We need 80 a year of the end piece on which a band of muscle grows, and by which it plugs into a walking robot.

Datum: the middle of the front face, where the tissue sits. Gel is poured over that face, needs gaps of at least 0.25 mm to run into, and shrinks to a band about 1.2 mm deep. The band then pulls along the face with up to 2 mN.

The piece must fit two seats, both 2 mm deep and entered from the front. One is a silicone pocket, 3.95 wide and 2.15 high. The other is open at its sides, 4 mm wide, with a hard lip above and a soft block below that leave 2.1 mm. Each seat has a soft bead on its floor, 0.9 mm in from the mouth: 0.1 high, 0.7 wide at the root, 2.6 long, with 45° flanks. A muscle may go in either way up. Nothing may leach into the medium.

Tissue holds best by growing round something, so the front carries a comb of 15 posts, 0.3 mm thick. Three rows at 0.6 mm and five columns at 0.75 mm leave gaps of 0.3 and 0.45 mm for the gel. The posts are 1.4 mm long, so they pass right through the 1.2 mm band. At 2 mN each bears 0.13 mN, which is nothing to the resin.

The block behind is 4 by 2.2 by 2 mm, a light squeeze in both seats. A 0.3 mm chamfer round its back leads it in. Top and underside each have a groove to match the bead, 2.8 mm long to leave 0.1 mm at each end, so either way up will catch.

Posts this fine call for resin printing. Printed on its back, the piece grows them upright without support. Leaching and a film of parylene C keep the resin from the cells.

The model, in CadQuery:

```python
"""Anchor. Origin: the middle of the face that carries the posts."""

import math

import cadquery as cq

LEG_W = 4  # width of the block
ANCHOR_D = 2
ANCHOR_H = 2.2
LEAD_IN = 0.3  # round its back
POST_D = 0.3
POST_L = 1.4
POST_ROWS = 3
ROW_PITCH = 0.6
POST_COLUMNS = 5
COLUMN_PITCH = 0.75
BEAD_Y = 0.9  # from the seat's mouth
BEAD_H = 0.1
BEAD_W = 0.7  # at its root
BEAD_RAMP = 45
BEAD_L = 2.6
GROOVE_L = BEAD_L + 0.2


def bead(length):
    """The catch's ridge, along x, on a floor at z = 0 whose front edge is at y = 0."""
    root = BEAD_W / 2
    crest = root - BEAD_H / math.tan(math.radians(BEAD_RAMP))
    return (
        cq.Workplane("YZ")
        .polyline(
            [
                (BEAD_Y - root, 0),
                (BEAD_Y + root, 0),
                (BEAD_Y + crest, BEAD_H),
                (BEAD_Y - crest, BEAD_H),
            ]
        )
        .close()
        .extrude(length / 2, both=True)
    )


groove = bead(GROOVE_L).translate((0, 0, -ANCHOR_H / 2))
posts = (
    cq.Workplane("XZ")
    .rarray(COLUMN_PITCH, ROW_PITCH, POST_COLUMNS, POST_ROWS)
    .circle(POST_D / 2)
    .extrude(POST_L)
)
anchor = (
    cq.Workplane("XZ")
    .rect(LEG_W, ANCHOR_H)
    .extrude(-ANCHOR_D)
    .faces(">Y")
    .edges()
    .chamfer(LEAD_IN)
    .cut(groove)
    .cut(groove.mirror("XY"))
    .union(posts)
)

result = anchor
```
